Ratings and switching instructions have to stay readable on the front of an indoor circuit breaker, to the left of its handle. From the centre of the front (x right, y up, mm), the raised handle surround ends at x -13.8 and runs from y -29.5 to 30.7, a settings window begins below y -30, and the case's side is at about x -52. A 6.5 mm push button works through a 6.8 mm hole at (-43, -13.3) and must never rub or stick; the moulded front can have a shallow recess to suit. The yearly need is 60,000.

This piece only carries print, so I use self-adhesive polyester film 0.2 mm thick, cut on a steel-rule die.

It is 31.6 x 57.6 mm and stops 0.4 mm short of the handle surround. The two outer corners have 2 mm radii, so they are less likely to lift. The inner corners stay square beside the surround.

The button's opening is 8 mm across, 0.6 mm a side more than the 6.8 mm hole. Cutting and sticking on can each be out by about 0.25 mm, 0.5 mm together, so the film still clears the hole by 0.1 mm; the label still has to be centred when it is stuck on. A 7 mm opening would leave only 0.1 mm a side, and the film could overhang the hole by 0.4 mm and rub the button.

The opening's centre lies only 2.8 mm from the label's outer edge, so the opening runs straight out through that edge as a slot 8 mm wide, with its two corners rounded to 2 mm. No thin strip of film is left beside the button to tear or curl into it. A plain round opening of 8 mm would run out in a mouth about 5.7 mm wide and leave two sharp points of about 46° there, which can lift and do the same.

CAD program (CadQuery, mm):

```python
"""Left label."""

import cadquery as cq

LABEL_X, LABEL_Y, LABEL_T = (14, 46), (-27.5, 30.5), 0.2
BUTTON = (-43, -13.3)
BUTTON_D = 6.5
SLOT_W = BUTTON_D + 1.5  # 0.6 a side more than the button's 6.8 hole

gap = 0.2
(x0, x1), (y0, y1) = LABEL_X, LABEL_Y

# round about the button, and open through the label's outer edge
slot = cq.Workplane("XY").center(BUTTON[0] - SLOT_W / 2, BUTTON[1]).slot2D(2 * SLOT_W, SLOT_W).extrude(LABEL_T)

result = (
    cq.Workplane("XY", origin=(-(x1 - gap), y0 + gap, 0))
    .box(x1 - x0 - 2 * gap, y1 - y0 - 2 * gap, LABEL_T, centered=False)
    .cut(slot)
    .edges("|Z and <X")  # the outer corners and the slot's two
    .fillet(2)
)
```
